Floor plate of an indoor robot: running gear hangs below it, everything else stands on it. 100 a year. Datum: centre of its underside, 130 mm above the floor; x left, y rearward.

- Wheels 150 × 40 at x ±220, axle 75 above the floor, rise through it.
- A rim of 510 bore moves 10 round it.
- M8: column foot (±87, −57 and 67); castor posts, pairs 22 apart on radius 222, 70° from x; spring bolts (±170, 70); adjustable stops (±165, 0).
- M6: pivot brackets, 44 × 20 about (±154, −120); buffers (±181, ±147).
- M5: deck posts (±156, ±156).
- M4, from above: drivers (±10 and ±102, −160); battery strap (±111, 128 and 164); gate (±38, 224.5); sensor brackets, pairs 24 apart on radius 224.5, 55° from x.
- Six switches on radius 230, at ±22, ±90 and ±158° from x, set 2 in or out; two M3 screws each, at ±(5.15 outward, 11.1 anticlockwise).
- Cables pass at (±42, −90).
- The front castors may carry 620 N together, up to 20 ahead of their posts.

Everything meets at one level, so a flat plate does the job: 4 mm S235, laser-cut, tapped and powder-coated. A welded frame would need a pad at each of these points.

The worst bending is between the front castors and the column's front screws: 620 N × 172 mm = 107 N m. There the plate is 394 mm wide between the wheel notches, less two 9 mm holes, so its modulus is about 1,000 mm³ and the stress 106 MPa.

The diameter is 490 mm, as much as the moving rim allows, which also gives the castor posts full support. The notches leave 3 mm beside each tyre and 11 mm before and behind it at this height.

The M4 holes are tapped, since those units are screwed on from above where a nut would be hard to reach. The stops' M8 holes are tapped too, so that their studs can be set in height. The switches get slots. The cable holes are 22 mm, for rubber grommets.

The part in build123d (millimetres):

```python
"""Chassis plate."""

import math
from build123d import *

SIDES = (1, -1)  # left, right
CLEAR = {3: 3.4, 4: 4.5, 5: 5.5, 6: 6.6, 8: 9}  # clearance holes for screws
FAR = 800  # length of a cut that goes through everything
BUFFER_R = 233
BUFFER_ANGLE = 39
BUMP_SWITCH_R = 230
BUMP_SWITCH_HOLES = ((5.15, 11.1), (-5.15, -11.1))
BUMP_SWITCH_ANGLES = (338, 270, 202, 158, 90, 22)
SWITCH_SETTING = 2
PLATE = 4
PLATE_D = 490
TRACK = 440
WHEEL_NOTCH = (197, 124)
MOTOR_X = 190
PIVOT_Y = -120
SWING_W = 80
PIVOT_X = MOTOR_X + PLATE - SWING_W / 2
PIVOT_BOLTS = (44, 20)
SPRING_AT = (170, 70)
BUMP_STOP_X = 165
BUMP_STOP_STUD = (8, 20)
GUIDE_HOLE = 8.4
CASTOR_R, CASTOR_ANGLE = 222, 70  # as far out as they can swivel inside the moving rim, and well ahead and behind, against a push on the screen
CASTOR_BOLTS = 22
BATTERY, BATTERY_Y = (190, 120, 128), 146
STRAP_BOLTS = (222, 36)
GATE_SCREWS = (76, 16)
PAD_SQUEEZED = 2.5
GATE_Y = BATTERY_Y + BATTERY[1] / 2 + PAD_SQUEEZED
DRIVER_AT = (56, -160)
DRIVER_HOLES = 92
GROMMET_AT = (42, -90)
GROMMET = 22
DROP_R, DROP_ANGLE, DROP_BOLTS = 224.5, 55, 24
FOOT_Y = 5
FOOT_BOLTS = (174, 124)
DECK_POSTS = (312, 312)


def grid(width, depth, at=(0, 0)):
    """The corners of a hole pattern; a size of 0 gives a pair."""
    return [(at[0] + x, at[1] + y) for x in sorted({width / 2, -width / 2}, reverse=True) for y in sorted({depth / 2, -depth / 2})]


def ring(radius, angles, at=(0, 0)):
    return [(at[0] + radius * math.cos(math.radians(a)), at[1] + radius * math.sin(math.radians(a))) for a in angles]


def quarters(angle):
    """An angle from the flank in all four quarters: front left, front right, rear left, rear right."""
    return -angle, 180 + angle, angle, 180 - angle


def round_plate(radius, angles):
    """Places round the robot's axis; x points outward."""
    return [Rot(0, 0, a) * Pos(radius, 0, 0) for a in angles]


def holes_at(places, points):
    return [tuple((place * Pos(p)).position)[:2] for place in places for p in points]


ON_CASTORS = round_plate(CASTOR_R, quarters(CASTOR_ANGLE))
ON_DROPS = round_plate(DROP_R, quarters(DROP_ANGLE))
BUFFERS = ring(BUFFER_R, quarters(BUFFER_ANGLE))
ON_BUMP_SWITCHES = round_plate(BUMP_SWITCH_R, BUMP_SWITCH_ANGLES)
DROP_SCREWS = holes_at(ON_DROPS, grid(0, DROP_BOLTS))
BUMP_STOPS, THUMB_SCREWS = grid(2 * BUMP_STOP_X, 0), grid(GATE_SCREWS[0], 0, (0, GATE_Y + GATE_SCREWS[1]))
CASTOR_SCREWS = holes_at(ON_CASTORS, grid(0, CASTOR_BOLTS))
PIVOT_HOLES = [p for s in SIDES for p in grid(*PIVOT_BOLTS, (s * PIVOT_X, PIVOT_Y))]
DRIVER_SCREWS = [p for s in SIDES for p in grid(DRIVER_HOLES, 0, (s * DRIVER_AT[0], DRIVER_AT[1]))]
GUIDES = [(s * SPRING_AT[0], SPRING_AT[1]) for s in SIDES]
GROMMETS = [(s * GROMMET_AT[0], GROMMET_AT[1]) for s in SIDES]


def bore(points, diameter, plane=Plane.XY):
    """Holes right through the part that is being built, square to the plane."""
    add([Solid.make_cylinder(diameter / 2, 4 * FAR, Plane(plane.from_local_coords((*p, -2 * FAR)), x_dir=plane.x_dir, z_dir=plane.z_dir)) for p in points], mode=Mode.SUBTRACT)


with BuildPart() as plate:
    with BuildSketch() as outline:
        Circle(PLATE_D / 2)
        with Locations(grid(PLATE_D, 0)):
            RectangleRounded(PLATE_D - 2 * WHEEL_NOTCH[0], WHEEL_NOTCH[1], 8, mode=Mode.SUBTRACT)
        fillet([v for v in outline.vertices() if abs(v.X) > TRACK / 2 and abs(v.Y) > 1], 5)
        with Locations(ON_BUMP_SWITCHES):
            with Locations(*BUMP_SWITCH_HOLES):
                SlotCenterToCenter(2 * SWITCH_SETTING, CLEAR[3], mode=Mode.SUBTRACT)
    extrude(amount=PLATE)
    bore(PIVOT_HOLES + BUFFERS, CLEAR[6])
    bore(grid(*DECK_POSTS), CLEAR[5])
    bore(grid(*FOOT_BOLTS, (0, FOOT_Y)) + CASTOR_SCREWS, CLEAR[8])
    bore(GROMMETS, GROMMET)
    bore(GUIDES, GUIDE_HOLE)
    bore(DRIVER_SCREWS + DROP_SCREWS + THUMB_SCREWS + grid(*STRAP_BOLTS, (0, BATTERY_Y)), 4)  # tapped, like all holes of a screw's own size
    bore(BUMP_STOPS, BUMP_STOP_STUD[0])

result = plate.part
```
